This plate carries a window robot's cloth and gives way at obstacles. Datum: fan axis on the glass; X travel, Z off the glass, mm.
- Slides ±2 in X and settles 0.7 toward the glass. Chassis slots at (±73, ±95), rims at Z 17: 6.7 wide at two opposite corners, 7.6 at the others.
- Springs, 6.5 outside and 5.1 inside, 11 long, push from X ±82.25 at Y 73.5 and -57, Z 17.6, with up to 8 N each.
- Switch plungers end at X ±71.75, Y -73.5, Z 16.7.
- A foam ring under the chassis (Z 12) needs 1.7 squeeze: 5 thick, 7 wide, centreline 192 x 92, R14.
- Drives pass at Y ±85, 20.4 x 97. Their gear cases hang to Z 5.9: one over X -6 to 49, Y 51.5 to 75, the other over X -49 to 6, Y -75 to -51.5.
- Roller posts, with 6.2 legs, stand at (±88.2, ±88.2), Z 8. A rib on each leg, 1.5 x 9.4, lies square to the diagonal. Their rollers, 21 across, turn at (±99.5, ±99.5), Z 2.8 to 14.9.
- A 6 mm driver passes at (±94, ±71).
- Cloth fills Z 0 to 3; air enters in the middle.
- Meets obstacles before the shell at X ±108.
- 60,000 a year.

So many seats, guides and openings on one flat piece call for a single ABS moulding with a 2 mm floor.

- *Bumper:* the rim leans out to X ±109.7, so an obstacle moves the plate 1.7 mm before it can touch the shell.
- *Guides:* four 6.5 mm posts rise to Z 17.7. Washers on top of them hang 0.7 mm above the slot rims, which lets the plate settle.
- *Seal:* a rib about 1.6 mm wide presses the foam to 3.3 mm. With 2 mm of travel either way it stays within the foam's 7 mm.
- *Springs:* upright tabs with nibs take them. Two ribs brace each tab to Z 10.5, so 8 N acts on a lever of 7.1 mm: about 8 MPa in 7 x 2.5 mm.
- *Drives:* openings of 110 x 22 mm clear them at both ends of travel. A lip round each, 1.5 mm deep, locates the cloth and keeps it out of the belt.

Shallow pockets underneath take hook tape for the cloth. Steel rises through small windows in the floor to form the spring nibs, so no slide is needed.

The part in build123d (millimetres):

```python
"""Pad plate."""

import math
from build123d import *

DRAFT, FINE_DRAFT = 1, 0.5  # walls; ribs, bosses and bores
LEAD_IN = 0.3
LARGE_PILOT = 2.3
LARGE_CLEAR = 3.2
LARGE_BOSS = 6.2
HALF = 108
PILLAR_X = 94
PILLAR_Y = 71
PILLAR_BORE = 7.4
FLOOR_Z = 12
NOTCH, RIB_T, RIM_Z = 85, 1.5, 17
INTAKE_D = 2.4
CLOTH_T = 3
PLATE_T = 2
PLATE_RIM_Z = 8
BUMPER_X = 109.7  # at rest, the plate's rim leans out beyond the shell at both ends in X
SETTLE = 0.7  # the plate may sink so far toward the glass, so that the cloth always lies on it
PLATE_TOP = CLOTH_T + PLATE_T
PLATE_WINDOW = (132, 68)
TRACK_SLOT, LIP_T, LIP_H = (110, 22), 1.2, 1.5
HOOK_L, HOOK_W, HOOK_T, HOOK_X, HOOK_Y = 128, 14, 0.5, 94, 57
RIBBON_SIZE, RIBBON_Y, PATCH_SIZE, PATCH_AT = (162, 6), 101.7, (22, 28), (70, 81)  # hook tape outside the tracks and at their ends
SEAL_X = 96
SEAL_Y = 46
SEAL_R = 14
SEAL_T = 5
SEAL_SQUEEZE = 1.7
GUIDE_X = 73
GUIDE_Y = 95
GUIDE_D = 6.4
TAB_X, TAB_Y, TAB_T, TAB_W, TAB_TOP = 70, 73.5, 2.5, 7, 21.5
SPRING_YS = (TAB_Y, -57)  # a pair of springs on each side of the middle, so that the plate doesn't cock in its guides
CENTRING_Z = 17.6
NIB_D, NIB_L, BRACE_Z, BRACE_ENDS = 4.2, 1.6, 10.5, (52, 57.5)
ROLLER_AT = 99.5
POST_ARM = 16
LEG_Z = 8
LEG_SEAT_D = 9.4
LEG_SEAT_H = 2.5
TRACK_Y = 85
SLIP = 0.1


def four(x, y):
    return [(x, y), (-x, y), (-x, -y), (x, -y)]


SPRING_PLACES = [(side, y) for y in SPRING_YS for side in (1, -1)]
BOTH = [Rot(0, 0, 0), Rot(0, 0, 180)]
CORNERS = [Rot(0, 0, angle) * Pos(ROLLER_AT, ROLLER_AT) * Rot(0, 0, 225) for angle in (0, 90, 180, 270)]


def panel(x0, x1, y0, y1, r=0):
    with BuildSketch() as outline:
        with Locations(((x0 + x1) / 2, (y0 + y1) / 2)):
            RectangleRounded(abs(x1 - x0), abs(y1 - y0), r) if r else Rectangle(abs(x1 - x0), abs(y1 - y0))
    return outline.sketch


def centred(x, y, r=0):
    return panel(-x / 2, x / 2, -y / 2, y / 2, r)


def pad(outline, z0, z1, draft=FINE_DRAFT, mode=Mode.ADD):
    """Extrudes an outline from z0 up or down to z1; it narrows by the draft on the way."""
    with BuildPart() as feature:
        for face in outline.faces():
            extrude(face, abs(z1 - z0), dir=(0, 0, 1), taper=draft)
        if z1 < z0:
            mirror(about=Plane.XY, mode=Mode.REPLACE)
    add(Pos(0, 0, z0) * feature.part, mode=mode)


def turned(*profile, mode=Mode.ADD):
    """Revolves a profile of (radius, z) about the Z axis."""
    with BuildPart() as feature:
        with BuildSketch(Plane.XZ):
            with BuildLine():
                Polyline(*profile, close=True)
            make_face()
        revolve(axis=Axis.Z)
    add(feature.part, mode=mode)


def lean(height, draft=FINE_DRAFT):
    return abs(height) * math.tan(math.radians(draft))


def boss(d, z0, z1, draft=FINE_DRAFT, mode=Mode.ADD):
    """A round boss or hole, d across at z0, that narrows toward z1."""
    turned((0, z0), (d / 2, z0), (d / 2 - lean(z1 - z0, draft), z1), (0, z1), mode=mode)


def bore(d, z0, z1, draft=FINE_DRAFT):
    """A cored hole with a lead-in at its mouth z0."""
    step = math.copysign(LEAD_IN, z1 - z0)
    turned((0, z0), (d / 2 + LEAD_IN, z0), (d / 2, z0 + step), (d / 2 - lean(z1 - z0, draft), z1), (0, z1), mode=Mode.SUBTRACT)


def hole(d, z0, z1):
    boss(d, z0, z1, 0, Mode.SUBTRACT)


def spring_nib(x, y, way):
    with Locations(Location((x, y, CENTRING_Z), (0, 90 * way, 0))):
        boss(NIB_D, -0.3, NIB_L, 10)


def plate_outline(half, notch):
    """A square with its corners cut back for the rollers."""
    with BuildSketch() as outline:
        Rectangle(2 * half, 2 * half)
        with PolarLocations(0, 4):
            add(panel(notch, 2 * HALF, notch, 2 * HALF, 10), mode=Mode.SUBTRACT)
    return outline.sketch


def lip_outline():
    return centred(*[size + 2 * LIP_T for size in TRACK_SLOT], 2 + LIP_T)


def seal_outline(grow):
    return centred(2 * (SEAL_X + grow), 2 * (SEAL_Y + grow), SEAL_R + grow)


HOOKS = [Pos(0, y) for y in (HOOK_Y, -HOOK_Y)] + [Pos(x, 0) * Rot(0, 0, 90) for x in (HOOK_X, -HOOK_X)]
RIBBONS, PATCHES = [(0, RIBBON_Y), (0, -RIBBON_Y)], four(*PATCH_AT)
SEAL_RIB_Z = FLOOR_Z - SEAL_T + SEAL_SQUEEZE

with BuildPart() as plate:
    pad(plate_outline(HALF, NOTCH - 0.5), PLATE_RIM_Z, CLOTH_T, DRAFT)
    with BuildSketch(Plane.XZ):
        nose = [(HALF - 0.2, CLOTH_T), (BUMPER_X - lean(RIB_T, DRAFT), PLATE_RIM_Z - RIB_T), (BUMPER_X, PLATE_RIM_Z)]
        Polygon(*nose, *[(-x, z) for x, z in reversed(nose)], align=None)
    extrude(amount=NOTCH - 0.8, both=True)
    pad(plate_outline(HALF - PLATE_T, NOTCH - 0.5 - PLATE_T), PLATE_RIM_Z, PLATE_TOP, DRAFT, Mode.SUBTRACT)
    pad(centred(2 * HALF - PLATE_T, 2 * (NOTCH - 0.5 - PLATE_T)), PLATE_RIM_Z, PLATE_TOP, DRAFT, Mode.SUBTRACT)
    with Locations(*[corner * Pos(POST_ARM, 0) for corner in CORNERS]):  # the seats of the corner posts; a slot clocks each
        boss(LEG_SEAT_D, LEG_Z, CLOTH_T)
        boss(LEG_SEAT_D, LEG_Z, LEG_Z + LEG_SEAT_H)
        bore(LARGE_BOSS + SLIP, LEG_Z + LEG_SEAT_H, LEG_Z, 0)
        pad(centred(RIB_T + SLIP, LEG_SEAT_D + 1), LEG_Z + LEG_SEAT_H, LEG_Z, 0, Mode.SUBTRACT)
        boss(LARGE_BOSS - 0.2, CLOTH_T, LEG_Z - PLATE_T, mode=Mode.SUBTRACT)
        hole(LARGE_CLEAR, LEG_Z - PLATE_T, LEG_Z)
    # the rib that the seal ring lies on, the openings, guides and tabs
    pad(seal_outline(RIB_T / 2 + 0.1), PLATE_TOP, SEAL_RIB_Z, DRAFT)
    pad(seal_outline(-RIB_T / 2 - 0.1), SEAL_RIB_Z, PLATE_TOP, DRAFT, Mode.SUBTRACT)
    pad(centred(PLATE_WINDOW[0] + 2 * RIB_T, PLATE_WINDOW[1] + 2 * RIB_T, 10 + RIB_T), PLATE_TOP, PLATE_RIM_Z, DRAFT)
    pad(centred(*PLATE_WINDOW, 10), PLATE_RIM_Z, CLOTH_T, DRAFT, Mode.SUBTRACT)
    with Locations(*BOTH):
        with Locations((0, TRACK_Y)):
            pad(lip_outline(), CLOTH_T, CLOTH_T - LIP_H, DRAFT)  # locates the cloth and keeps it out of the belt
            pad(centred(*TRACK_SLOT, 2), PLATE_TOP, CLOTH_T - LIP_H, DRAFT, Mode.SUBTRACT)
        with Locations((PLATE_WINDOW[0] / 2 + 8, 0)):
            with GridLocations(4.5, 5, 2, 9):
                hole(INTAKE_D, CLOTH_T, PLATE_TOP)
    with Locations(*four(PILLAR_X, PILLAR_Y)):  # the driver's way to the cover's screws
        hole(PILLAR_BORE, CLOTH_T, PLATE_TOP)
    with Locations(*four(GUIDE_X, GUIDE_Y)):
        boss(GUIDE_D + 0.1, PLATE_TOP, RIM_Z + SETTLE)
        bore(LARGE_PILOT, RIM_Z + SETTLE, PLATE_TOP)
    with Locations(*[(side * TAB_X, y) for side in (1, -1) for y in (*SPRING_YS, -TAB_Y)]):
        pad(centred(TAB_T + 0.2, TAB_W), PLATE_TOP, TAB_TOP)
    for side, y in SPRING_PLACES:
        face = TAB_X + TAB_T / 2
        spring_nib(side * face, y, side)
        for edge, end in zip((-1, 1), BRACE_ENDS):  # two ribs brace the tab against its spring
            with Locations((0, y + edge * (TAB_W / 2 - RIB_T / 2 - 0.3))):
                pad(panel(side * TAB_X, side * end, -RIB_T / 2, RIB_T / 2), PLATE_TOP, BRACE_Z)
        pad(panel(side * (face + 0.1 + 2 * NIB_L), side * (face + 0.1), y - TAB_W / 2 + 0.5, y + TAB_W / 2 - 0.5), CLOTH_T, PLATE_TOP, 0, Mode.SUBTRACT)
    for places, (length, width) in ((HOOKS, (HOOK_L, HOOK_W)), (RIBBONS, RIBBON_SIZE), (PATCHES, PATCH_SIZE)):
        with Locations(*places):
            pad(centred(length + 0.6, width + 0.6, 2), CLOTH_T, CLOTH_T + HOOK_T, 0, Mode.SUBTRACT)

result = plate.part
```
